On a worn arm support the right cuff swivels at the end of an arm bar, and this piece joins the cuff's band to the swivel bearing, 10 × 19 × 7 mm. The band lies flat on one face. Seen from that side with the band's end to the right, M4 screws stand 10 and 43 mm right of the swivel axis and 12 mm above it; the band is about 39 mm wide at the nearer screw and 26 mm at the farther, and ends at 52 mm. The bar's face is 10.5 mm behind the band's. A 2 mm spacer, 13 mm across, parts bar and bearing, with an 18 mm wave washer round it that works at 0.5 mm. On the band's side the swivel pin's head, 13 mm across, stands 1 mm proud of the bearing. The arm's middle, 70 mm from the bearing's centre, takes 60 N. The cuff must not pull off the bar. 500 a year.

The load overhangs the bearing by 70 mm, which gives 4.2 N m, so the outer ring needs a firm seat. I mill the mount from 6061 plate in two set-ups, and mask the seat when it is anodised.

The bearing is pressed in from the band's side, 0.02 mm tight, against a 1.5 mm lip on the bar's side. Pulling the cuff away from the bar presses the lip on the bearing. The lip's 14 mm bore clears the spacer.

The seat is 8.5 mm deep, which leaves 1.5 mm over the bearing for the pin's 1 mm head. A thickness of 10 mm leaves the wave washer its 0.5 mm.

Between the two M4 holes a pocket of 24 × 18 mm, 8 mm deep, saves about 8 g and leaves a 2 mm floor.

The model, in CadQuery:

```python
"""Cuff mount right. The band lies on z = 0. The bearing goes in from that side against a lip, so that the cuff can't draw off it.

The origin is 18 mm right of the swivel axis. The screws are drawn below that axis, and the mirror at the end brings them above it.
"""

import cadquery as cq

RIGHT = 1
MOUNT_W, MOUNT_T, MOUNT_EAR = 26, 10, 12.5
MOUNT_LIP, LIP_BORE, LIP_RELIEF, MOUNT_POCKET = 1.5, 14, (16.5, 0.4), (24, 18, 8)
BEARING_D = 19
BEARING_PRESS = 0.02
BAND_Z = -12
BAND_END = 34
SWIVEL_X = -18
BAND_SCREW_X = -8
TAB_X = 25


def mount_corners():
    rear, front, top, foot = SWIVEL_X - MOUNT_EAR, SWIVEL_X + MOUNT_EAR, BAND_Z + MOUNT_W / 2, BAND_Z - MOUNT_W / 2
    return [(rear, MOUNT_EAR, 12), (rear, -MOUNT_EAR, 10), (-10, foot, 8), (BAND_END, foot, 3), (BAND_END, top, 3), (3, top, 10), (front - 4, MOUNT_EAR, 12)]


side = RIGHT

seat = MOUNT_T - MOUNT_LIP
mount = cq.Workplane("XY").polyline([c[:2] for c in mount_corners()]).close().extrude(-MOUNT_T)
for x, y, radius in mount_corners():
    mount = mount.edges(cq.selectors.NearestToPointSelector((x, y, -MOUNT_T / 2))).fillet(radius)

mount = (
    mount.pushPoints([((BAND_SCREW_X + TAB_X) / 2, BAND_Z)])
    .slot2D(*MOUNT_POCKET[:2])
    .cutBlind(-MOUNT_POCKET[2])
    .pushPoints([(SWIVEL_X, 0)])
    .cskHole(BEARING_D - BEARING_PRESS, BEARING_D + 1, 90, depth=seat)
    .pushPoints([(SWIVEL_X, 0)])
    .cboreHole(LIP_BORE, LIP_RELIEF[0], seat + LIP_RELIEF[1])
    .pushPoints([(BAND_SCREW_X, BAND_Z), (TAB_X, BAND_Z)])
    .hole(4)  # M4
)
if side == RIGHT:
    mount = mount.mirror("XZ")

result = mount
```
